The gears on top of a pallet wrapper's film carriage need a cover that keeps out dust and splashes to IP54 and comes off for service. They stand on an area of 185 × 423 mm on a larger steel plate. From one corner of that area, along the short and long sides: three posts, 120 mm high with M6 threads, stand at (58, 19), (20, 283) and (168, 348). An 88 mm motor rises through the cover at (125, 56), inside a sheet housing welded on later. A 14 mm shift stem passes through at (122, 284); lower down it has a 32 mm shoulder, which the cover must stop at 120 mm above the plate. A foam strip, 4 mm wide and 3 mm thick, runs just inside the area's edge and seals when squeezed by about 0.8 mm. 200 a year.

A five-sided box with no open seams suits the sealing, and 200 a year doesn't pay for a drawing tool. So it is one blank of 1.5 mm DC01, laser-cut and folded down on four sides. The corners are welded shut and dressed, because open corners would leak, and it is powder coated once the motor's housing is welded on.

The top rests on the three posts, which puts its underside at 120 mm, where the stem's shoulder should stop. The stem's hole is 16 mm: 1 mm clear all round, and far smaller than the shoulder. A felt ring can close the gap.

The box is 119.3 mm deep, so its edge ends 2.2 mm above the plate and squeezes the foam by 0.8 before the top meets the posts. The screws can't crush the seal further.

A 92 mm hole clears the motor by 2 mm, and three 6.6 mm holes take the screws.

The model, in CadQuery:

```python
"""Gear cover, drawn about the middle of its top's outer face, with z up and the sides hanging down.
The corner from which the posts are measured is at x = -92.5, y = -211.5, and the plate at z = -121.5."""

from math import cos, radians, sin
import cadquery as cq

CLEAR = {3: 3.4, 4: 4.5, 5: 5.5, 6: 6.6, 8: 9, 10: 11, 12: 13}
PLATE_T = 8
PLATE_Z = 657
PLATE_TOP = PLATE_Z + PLATE_T
CASE_X, CASE_Y, CASE_POST, CASE_T = (480, 665), (-113, 310), 120, 1.5
CASE_TOP = PLATE_TOP + CASE_POST + CASE_T
CASE_POSTS = [(538, -94), (500, 170), (648, 235)]  # the cover is held on the first by an M6 thumb screw
COVER_SEAL, COVER_SQUEEZE = (4, 3), 0.8  # the gear cover's edge presses into a foam strip on the top plate
MODULE = 2
MOTOR_TEETH = 20
WHEEL_TEETH = 76
SLOW_AT, FAST_AT, MOTOR_ANGLE = (580, 36), (602, 171), -75


def polar(r, angle, centre=(0, 0)):
    return centre[0] + r * cos(radians(angle)), centre[1] + r * sin(radians(angle))


MOTOR_AT = polar(MODULE * (MOTOR_TEETH + WHEEL_TEETH) / 2, MOTOR_ANGLE, SLOW_AT)


def flange(out, half, wide, depth, t, r):
    """A flange folded down at +x, with its outer face at x = out.
    The bend reaches half to either side of y = 0, and the flat below it reaches wide."""
    edge = r + t
    pivot = (out - edge, -edge)
    bend = (
        cq.Workplane("XZ")
        .moveTo(out - edge, 0)
        .threePointArc(polar(edge, 45, pivot), (out, -edge))
        .lineTo(out - t, -edge)
        .threePointArc(polar(r, 45, pivot), (out - edge, -t))
        .close()
        .extrude(half, both=True)
    )
    flat = cq.Workplane("XY").box(t, 2 * wide, depth - edge).translate((out - t / 2, 0, -(depth + edge) / 2))
    return bend.union(flat)


def tray(length, width, depth, t, r):
    """A face under z = 0 with a flange folded down at +x, +y, -x and -y; the corners meet for welding."""
    edge = r + t
    body = cq.Workplane("XY").box(length - 2 * edge, width - 2 * edge, t).translate((0, 0, -t / 2))
    for k in range(4):
        out, half = ((length / 2, width / 2), (width / 2, length / 2))[k % 2]
        side = flange(out, half - edge, half - t - 0.2, depth, t, r)
        body = body.union(side.rotate((0, 0, 0), (0, 0, 1), 90 * k))
    return body


(x0, x1), (y0, y1) = CASE_X, CASE_Y


def about(points):
    return [(x - (x0 + x1) / 2, y - (y0 + y1) / 2) for x, y in points]


cover = tray(x1 - x0, y1 - y0, CASE_TOP - PLATE_TOP - COVER_SEAL[1] + COVER_SQUEEZE, CASE_T, 1.5)
cover = cover.pushPoints(about([MOTOR_AT])).hole(92)
cover = cover.pushPoints(about([FAST_AT])).hole(16)
cover = cover.pushPoints(about(CASE_POSTS)).hole(CLEAR[6])

result = cover
```
